The last wheel of a gearbox, running in splashed oil at 8.7 rpm and passing 400 Nm to its shaft. Measure from the front face of the hub.

- Pinion: 16 teeth, module 1.5, pressure angle 20°, helix 15° right-hand, profile shift +0.3, toothed from 3 to 51 mm. Centre distance 78.42 mm; the wheel must turn 5.31 times slower.
- Shaft: 38.03 mm, with a key 10 x 8 x 45 that stands 3 mm proud. The wheel is warmed and shrinks on lightly.
- A spacer bears on the front face at 0 and a bearing ring on the rear face at 48.
- The housing leaves a radius of 70 mm free.

The shop cannot grind flanks; allow 1,300 MPa on hardened ones as hobbed. Yearly need: 10,000.

Ratio and centre distance settle the teeth: 85, left-hand, with a shift of -0.3, and 67 mm radius at the tips. At 400 Nm the mesh carries 400 / 0.066 = 6.1 kN. Flank pressure sets the width: 40 mm, from 6 to 46, gives an estimated 1,250 MPa with load factors. The pinion overlaps it at both ends.

I forge the blank in 16MnCr5, hob it, case-harden it and grind only the bore. A solid disc would be needless weight, so the forging has a hollow on each side with 8° of draft, leaving a web of 14 mm. The rim keeps at least 7 mm under the tooth roots, nearly five modules.

The hub is 56 mm across and 48 long, filling the space between spacer and bearing. It leaves 5.7 mm over the keyway. The bore is 38 H5, so the shrink stays between about 0.02 and 0.04 mm.

CAD program (CadQuery, mm):

```python
"""Output wheel."""

from math import acos, atan, cos, degrees, pi, radians, sin, tan
import cadquery as cq


def polar(r, angle):
    return r * cos(radians(angle)), r * sin(radians(angle))


def pitch_r(g):
    return g["module"] * g["teeth"] / 2 / cos(radians(g["helix"]))


def tip_r(g):
    return pitch_r(g) + g["module"] * (1 + g["shift"])


def twist(g):
    return degrees(tan(radians(g["helix"])) / pitch_r(g))


OUTPUT_WHEEL = dict(module=1.5, teeth=85, helix=-15, shift=-0.3, y=85, width=40)  # 990 MPa on the flanks at 400 Nm and 1250 with load factors, where unground ones bear 1300
PRESSURE_ANGLE, BACKLASH = 20, 0.06
KEYS = {10: (8, 5, 3.3), 6: (6, 3.5, 2.8), 5: (5, 3, 2.3), 3: (3, 1.8, 1.4)}  # DIN 6885 by width: height, depth in shaft, in hub
INNER_SEAT = 127


def teeth(g):
    """Helical involute teeth from z = 0, where one of them points along x."""
    m, z, r = g["module"], g["teeth"], pitch_r(g)
    slope = tan(radians(PRESSURE_ANGLE))
    angle = atan(slope / cos(radians(g["helix"])))
    base, root = r * cos(angle), tip_r(g) - 2.25 * m
    half = (pi / 2 + 2 * g["shift"] * slope - BACKLASH / m) / z + tan(angle) - angle
    low = max(base, root + 0.3 * m)
    flank = [(q, degrees(half - tan(acos(base / q)) + acos(base / q))) for q in (low + (tip_r(g) - low) * k / 4 for k in range(5))]
    outline = cq.Workplane("XY")
    for k in range(z):
        turn = 360 * k / z
        rising = [polar(q, turn - a) for q, a in flank]
        falling = [polar(q, turn + a) for q, a in flank[::-1]]
        outline = (
            outline.spline(rising)
            .threePointArc(polar(tip_r(g), turn), falling[0])
            .spline(falling)
            .threePointArc(polar(root, turn + 180 / z), polar(low, turn + 360 / z - flank[0][1]))
        )
    return outline.close().twistExtrude(g["width"], twist(g) * g["width"])


def keyed_bore(d, key, length):
    slot = cq.Workplane("XY").box(d / 2 + KEYS[key][2], key, length, centered=(False, True, False))
    return cq.Workplane("XY").circle(d / 2).extrude(length).union(slot)


def dishes(g, hub, start, web):
    """The forged hollows on both sides of a wheel's web."""
    middle, inner, outer, high = g["y"] - start + g["width"] / 2, hub / 2 + 3, round(tip_r(g) - 6.5 * g["module"]), g["width"] / 2 + 6
    lean = (high - web / 2) * tan(radians(8))
    hollows = []
    for s in (-1, 1):
        corners = [(inner + lean, middle + s * web / 2), (outer - lean, middle + s * web / 2), (outer, middle + s * high), (inner, middle + s * high)]
        section = cq.Sketch().polygon(corners + corners[:1]).vertices().fillet(3)
        hollows.append(cq.Workplane("XZ").placeSketch(section).revolve(360, (0, 0, 0), (0, 1, 0)))
    return hollows


g, bore, key, hub, start, end, web = OUTPUT_WHEEL, 38, 10, 56, 79, INNER_SEAT, 14

gear = teeth(g).translate((0, 0, g["y"] - start))
gear = gear.union(cq.Workplane("XY").circle(hub / 2).extrude(end - start))
for dish in dishes(g, hub, start, web):
    gear = gear.cut(dish)

result = gear.cut(keyed_bore(bore, key, end - start))
```
